This piece bolts a small servo motor to its machine and carries the front shaft bearing. Distances run rearward from the mounting face.

- Machine: 60 mm square face, pilot 50 h7 standing 3 mm forward, four M4 bolts on a 70 mm circle at 45°.
- Frame: front face at 7.5, bore 55.91, 60 mm square with 10 mm channels at its corners for the M4 heads. Four M3 threads on a 62.4 circle, from 122° every 90°, seen from behind.
- Bearing 32 x 9, front face at 4.1, free to slide; a wave washer 1.6 high presses on it with 50 N.
- Shaft: 15 mm through the front wall.
- Winding: starts at 13, with posts reaching to 12 at radius 26 to 27.1.
- Load: 304 N across the bearing; 3.82 N m reaction torque.
- The frame joint must keep out water jets. No screw head may stand above the mounting face.
- 100,000 a year.

Two precise diameters sit on a body full of pockets, and 100,000 a year pays for a die. So I cast it in A380 and turn both sides. The plate's edge has 2° of draft and the cored pockets 4°.

The bearing sits in a boss 38 mm across, which leaves 3 mm round the 32.012 seat. The boss ends at 12, still clear of the winding. Between boss and spigot the metal is cored out to 1.5 behind the mounting face, with six ribs of 2.4 mm tying the boss to the rim. This avoids a thick lump that would cast porous.

The spigot is 3.5 mm long and 0.04 under the frame's bore, with a groove for a 1 mm O-ring. The M3 heads lie in counterbores 3.3 deep, so a 3 mm head stays 0.3 below the face. These break out through the edge, as almost no wall would be left there. An 18 mm passage clears the shaft by 1.5 all round.

The part in FreeCAD (millimetres):

```python
"""Flange."""

import math
import FreeCAD as App
import Part
from FreeCAD import Vector

SIDE = 60
CHANNEL, CHANNEL_R, RIDGE_R = 10, 6, 2  # corner channels clear the M4 mounting bolts
TIE_CIRCLE, TIE_ANGLE = 62.4, 122  # M3 flange screws into the frame, set like a pinwheel
LEAD_IN = 0.4
CLEAR = {2: 2.4, 2.5: 2.9, 3: 3.4}  # clearance holes
FLANGE_T, FLANGE_R, CAST_DRAFT = 6.5, 5, 2
FLANGE_EDGE, PAD_BLEND = 0.5, 0.6  # cast edge round the mounting face, and the blend from each ear into the pad
PILOT_D, PILOT_H = 50, 3
MOUNT_CIRCLE, MOUNT_HOLE = 70, 4.5
RECESS_D, RECESS_FLOOR, PASSAGE_D = 28, 0.5, 18
NOTCH_W, NOTCH_DEPTH = 6.6, 3.3
BOSS_D, BOSS_END, CORE_DRAFT = 38, 12, 4  # bearing boss
POCKET_D, POCKET_FLOOR, RIBS, RIB_T = 51, 1.5, 6, 2.4  # ribbed pocket round the boss
SPIGOT_L, SPIGOT_PLAY = 3.5, 0.04
GROOVE_W = 1.3
GROOVE_DEPTH = 0.8
FRONT_BEARING = (15, 32, 9, 20.4, 20.9)  # 6002, floats under the wave washer
SEAT_OVER = 0.012
WASHER_AT = 2.5
FRAME_AT = 7.5
SHRINK_FIT = 0.09
STATOR_D = 56

Z_AXIS = Vector(0, 0, 1)


def polar(radius, angle):
    return radius * math.cos(math.radians(angle)), radius * math.sin(math.radians(angle))


def pattern(circle, count, start=0):
    """Evenly spaced points on a pitch circle."""
    return [polar(circle / 2, start + 360 * k / count) for k in range(count)]


def tan(angle):
    return math.tan(math.radians(angle))


def profile(arcs, z, count=1):
    """A closed wire at height z: arcs of (x, y, radius, from, to), repeated about z and joined by lines."""
    runs = []
    for k in range(count):
        turn = App.Rotation(Z_AXIS, 360 * k / count)
        for x, y, radius, start, end in arcs:
            points = []
            for angle in (start, (start + end) / 2, end):
                dx, dy = polar(radius, angle)
                points.append(turn.multVec(Vector(x + dx, y + dy, z)))
            runs.append(points)
    edges = []
    for points, following in zip(runs, runs[1:] + runs[:1]):
        edges.append(Part.Arc(*points).toShape())
        if points[2].distanceToPoint(following[0]) > 1e-6:
            edges.append(Part.LineSegment(points[2], following[0]).toShape())
    return Part.Wire(edges)


def turned(outline):
    """The solid of revolution about z of an outline of (diameter, z)."""
    points = [Vector(d / 2, 0, z) for d, z in outline]
    face = Part.Face(Part.makePolygon(points + points[:1]))
    return face.revolve(Vector(0, 0, 0), Z_AXIS, 360)


MOUNT_HOLES = pattern(MOUNT_CIRCLE, 4, 45)
TIES = pattern(TIE_CIRCLE, 4, TIE_ANGLE)
FRAME_BORE = STATOR_D - SHRINK_FIT


def housing_section(z, fuller=0, inset=0):
    side = SIDE / 2 - inset
    channel = SIDE / 2 - CHANNEL + fuller - inset
    channel_r = CHANNEL_R - fuller + inset
    ridge_r = RIDGE_R - inset
    return profile([(side - ridge_r, channel - ridge_r, ridge_r, 0, 90),
                    (channel + channel_r, channel + channel_r, channel_r, 270, 180),
                    (channel - ridge_r, side - ridge_r, ridge_r, 0, 90)], z, 4)


def spigot_outline(bore, root, way):
    """A spigot for that bore, from its root at z toward way (+1 or -1), with an O-ring groove."""
    d, floor, land = bore - SPIGOT_PLAY, bore - 2 * GROOVE_DEPTH, (SPIGOT_L - GROOVE_W) / 2
    steps = [(d, 0), (d, land), (floor, land), (floor, land + GROOVE_W), (d, land + GROOVE_W),
             (d, SPIGOT_L - LEAD_IN), (d - 2 * LEAD_IN, SPIGOT_L)]
    return [(across, root + way * z) for across, z in steps]


TROUGH = [(POCKET_D, FRAME_AT + SPIGOT_L), (POCKET_D - 2 * SPIGOT_L * tan(CORE_DRAFT), FRAME_AT),
          (BOSS_D + 2 * (BOSS_END - FRAME_AT) * tan(CORE_DRAFT), FRAME_AT), (BOSS_D, BOSS_END)]


def bay_section(z, inset=0):
    """One bay between two ribs, with rounded corners."""
    pitch = 360 / RIBS
    outer, inner = TROUGH[1][0] / 2 - inset, TROUGH[2][0] / 2 + inset
    r = 1.8 - inset
    off_rib = RIB_T / 2 + inset + r
    a_out = math.degrees(math.asin(off_rib / (outer - r)))
    a_in = math.degrees(math.asin(off_rib / (inner + r)))
    return profile([(*polar(outer - r, a_out), r, -90, a_out),
                    (0, 0, outer, a_out, pitch - a_out),
                    (*polar(outer - r, pitch - a_out), r, pitch - a_out, pitch + 90),
                    (*polar(inner + r, pitch - a_in), r, pitch + 90, pitch - a_in + 180),
                    (0, 0, inner, pitch - a_in, a_in),
                    (*polar(inner + r, a_in), r, a_in + 180, 270)], z)


def flange_pocket():
    """The bays between the ribs in the trough's floor."""
    inset = (FRAME_AT - POCKET_FLOOR) * tan(CORE_DRAFT)
    bay = Part.makeLoft([bay_section(FRAME_AT), bay_section(POCKET_FLOOR, inset)], True, True)
    bay = bay.makeFillet(1, [e for e in bay.Edges if e.CenterOfMass.z < POCKET_FLOOR + 0.01])
    return [bay.rotated(Vector(0, 0, 0), Z_AXIS, 360 * k / RIBS) for k in range(RIBS)]


def flange_notches():
    """Open counterbores for the heads of the four flange screws."""
    x, y = TIES[0]
    r = (NOTCH_W - 0.4) / 2
    sections = []
    for z, radius in [(NOTCH_DEPTH, r), (-1, r + (NOTCH_DEPTH + 1) * tan(CORE_DRAFT + 1))]:
        sections.append(profile([(x, y, radius, 180, 360), (x, y + 6, radius, 0, 180)], z))
    notch = Part.makeLoft(sections, True, True)
    return [notch.rotated(Vector(0, 0, 0), Z_AXIS, 90 * k) for k in range(4)]


def flange_plate():
    """The square plate with its four ears, and the pad that meets the frame."""
    centre = SIDE / 2 - FLANGE_R
    plate = Part.makeLoft([profile([(centre, centre, FLANGE_R, 0, 90)], FLANGE_T, 4),
                           profile([(centre, centre, FLANGE_R - FLANGE_T * tan(CAST_DRAFT), 0, 90)], 0, 4)], True, True)
    plate = plate.cut(flange_notches()).removeSplitter()
    plate = plate.makeChamfer(FLANGE_EDGE, [e for e in plate.Edges if abs(e.CenterOfMass.z) < 0.01])
    pad = Part.makeLoft([housing_section(FLANGE_T),
                         housing_section(FRAME_AT, inset=(FRAME_AT - FLANGE_T) * tan(CORE_DRAFT))], True, True)
    plate = plate.fuse(pad).removeSplitter()
    blend = Part.makeLoft([housing_section(FLANGE_T, fuller=PAD_BLEND),
                           housing_section(FLANGE_T + PAD_BLEND, inset=0.1)], True)
    return plate.fuse(blend).removeSplitter()


FRONT_SEAT = FRONT_BEARING[1] + SEAT_OVER
PILOT = [(PILOT_D - 2 * LEAD_IN, -PILOT_H), (PILOT_D, LEAD_IN - PILOT_H), (PILOT_D, 0)]
RECESS = [(RECESS_D, -PILOT_H), (RECESS_D, RECESS_FLOOR), (PASSAGE_D, RECESS_FLOOR), (PASSAGE_D, WASHER_AT)]
FRONT_POCKET = [(FRONT_SEAT, WASHER_AT), (FRONT_SEAT, BOSS_END - LEAD_IN), (FRONT_SEAT + 2 * LEAD_IN, BOSS_END)]

flange = flange_plate()
flange = flange.fuse(turned([(0, 0), (0, -PILOT_H), *PILOT])).removeSplitter()
flange = flange.fuse(turned([(0, FLANGE_T), (FRAME_BORE - SPIGOT_PLAY, FLANGE_T), *spigot_outline(FRAME_BORE, FRAME_AT, 1), *TROUGH, (0, BOSS_END)])).removeSplitter()
flange = flange.cut(flange_pocket())
flange = flange.cut(turned([(0, -PILOT_H), *RECESS, *FRONT_POCKET, (0, BOSS_END)]))

holes = []
for points, diameter in [(MOUNT_HOLES, MOUNT_HOLE), (TIES, CLEAR[3])]:
    for x, y in points:
        holes.append(Part.makeCylinder(diameter / 2, PILOT_H + BOSS_END + 2, Vector(x, y, -PILOT_H - 1)))
flange = flange.cut(holes).removeSplitter()

result = flange
Part.show(result)
```
